Each side door of a yard sweeper is closed by a star knob. The knob must sit sunk in the door, or it will be torn off along walls. Please design the recess.

- **Door:** steel sheet 1.5 mm thick, flat round the knob; its opening is cut to suit you.
- **Behind it:** a tapped steel lug, 6 mm thick, whose face is 16 mm behind the back of the door's sheet. The closed door is pulled against this lug.
- **Knob:** 32 mm across, 21 mm high from its seat, with an M6 stud 12 mm long. It may stand out of the door's face by 10 mm at most.

Gloved fingers have to turn it. Tightened by hand it pulls with about 1.5 kN. The door may sag by a millimetre over the years. Rain and grit; 240 a year.

The recess is a round cup, 16 mm deep, that fills the space between door and lug. Its floor rests on the lug, so the knob's 1.5 kN squeeze steel on steel and don't bend the door.

The floor is 2 mm thick. That leaves 10 mm of stud for the 6 mm lug. The knob's top ends 2 + 21 - 16 - 1.5 = 5.5 mm outside the door's face, within the 10 allowed.

A bore of 56 mm gives fingers 12 mm all round the knob. The 2 mm rim is welded to the back of the sheet. The stud's hole is 8 mm, which lets the door sag by 1 mm before anything jams.

The cup is turned from S235 bar. For 240 a year a drawing tool wouldn't pay.

The model, in build123d:

```python
"""Knob cup."""

from math import radians, sin, tan
from build123d import *

KNOB_CUP = (60, 16, 2)


def outline(points):
    """Sketch of a polygon; a third number rounds that corner."""
    corners, runs = [Vector(*p[:2]) for p in points], []
    for k, (p, given) in enumerate(zip(corners, points)):
        r = given[2] if len(given) > 2 else 0
        a, b = (corners[k - 1] - p).normalized(), (corners[(k + 1) % len(corners)] - p).normalized()
        half = radians(a.get_angle(b)) / 2
        runs.append([p + a * (r / tan(half)), p + (a + b).normalized() * (r / sin(half) - r), p + b * (r / tan(half))] if r else [p])
    edges = []
    for run, following in zip(runs, runs[1:] + runs[:1]):
        if len(run) > 1:
            edges.append(Edge.make_three_point_arc(*run))
        if (run[-1] - following[0]).length > 1e-6:
            edges.append(Edge.make_line(run[-1], following[0]))
    return Face(Wire(edges))


def turned(profile, mode=Mode.ADD):
    """Revolves a profile (radius, z) about z."""
    return revolve(Plane.XZ * outline(profile), Axis.Z, mode=mode)


d, depth, wall = KNOB_CUP
with BuildPart() as part:
    turned([(4, 0), (d / 2, 0), (d / 2, depth), (d / 2 - wall, depth), (d / 2 - wall, wall), (4, wall)])

result = part.part
```
